Under the tail of an indoor robot that weighs 12.9 kg loaded, a small roller catches the base when it rears at a start. It turns on a fixed steel sleeve, 5 mm across and 16 mm long, clamped between two sheet-metal ears with 16 mm between them; from the sleeve's axis the floor is 11.5 mm below, with 0.5 mm of air wanted at rest, and the spring leaf that carries the ears is 12.5 mm above, joined to them by inside bends of 3.2 mm. Expect 40 N at up to 0.46 m/s, dust, carpet, and sideways dragging whenever the robot turns; 2,000 are needed a year.

The height of the axis and the 0.5 mm of air give a diameter of 22 mm. Acetal slides well on steel without grease, and 40 N on a bore of 5.2 × 15.4 mm is only 0.5 MPa, so the roller needs no separate bearing.

The hub fills the space between the ears but for 0.3 mm at each end. The rim is only 12 mm wide, which keeps it 2 mm from the bends above. The tread is crowned by 0.8 mm, which keeps the rim's edges off a hard floor. Into carpet with a pile, 40 N presses the roller deeper than that, and sharp edges would dig in when the roller is dragged sideways. Both outer edges of the rim therefore have a radius of 1 mm. The crown is also where the mould parts. Both faces are cored down to a 2.2 mm web, which leaves hub and rim 2 to 3 mm thick, so they cool evenly and the bore stays round.

The part in build123d (millimetres):

```python
"""Rear roller."""

from build123d import *

REAR_D = 22
REAR_W = 16
REAR_SLEEVE = (3.2, 5)


def spun(profile):
    """A solid turned about z from corners (r, z); a corner of four numbers is an arc through the first two to the last two."""
    with BuildSketch(Plane.XZ) as section:
        with BuildLine():
            for last, corner in zip(profile, profile[1:] + profile[:1]):
                ThreePointArc(last[-2:], corner[:2], corner[2:]) if len(corner) == 4 else Line(last[-2:], corner)
        make_face()
    return Solid.revolve(section.sketch.face(), 360, Axis.Z).rotate(Axis.Z, 90)


def turned(profile, mode=Mode.ADD):
    add(spun(profile), mode=mode)


r, w, bore_r = REAR_D / 2, REAR_W / 2 - 0.3, REAR_SLEEVE[1] / 2 + 0.1
rim, hub = w - 1.7, bore_r + 2
crown, edge = (rim ** 2 + 1) / 2, 1  # radii of the tread's arc and of the rim's outer edges, which would dig into carpet if they were sharp
mid_r, mid_z = r - crown + ((crown - edge) ** 2 - (rim - edge) ** 2) ** 0.5, rim - edge  # the centre of an edge's arc
part, slant = edge / (crown - edge), edge * 0.5 ** 0.5
tread_end, on_edge = (mid_r + (mid_r - r + crown) * part, mid_z + mid_z * part), (mid_r + slant, mid_z + slant)
half = [(mid_r, rim), (r - 2.9, rim), (r - 3, 1.1), (hub + 0.12, 1.1), (hub, w), (bore_r + 0.3, w), (bore_r, w - 0.3)]
with BuildPart() as roller:
    turned([(u, -v) for u, v in reversed(half)] + [(on_edge[0], -on_edge[1], tread_end[0], -tread_end[1]), (r, 0, *tread_end), (*on_edge, *half[0])] + half[1:])

result = roller.part
```
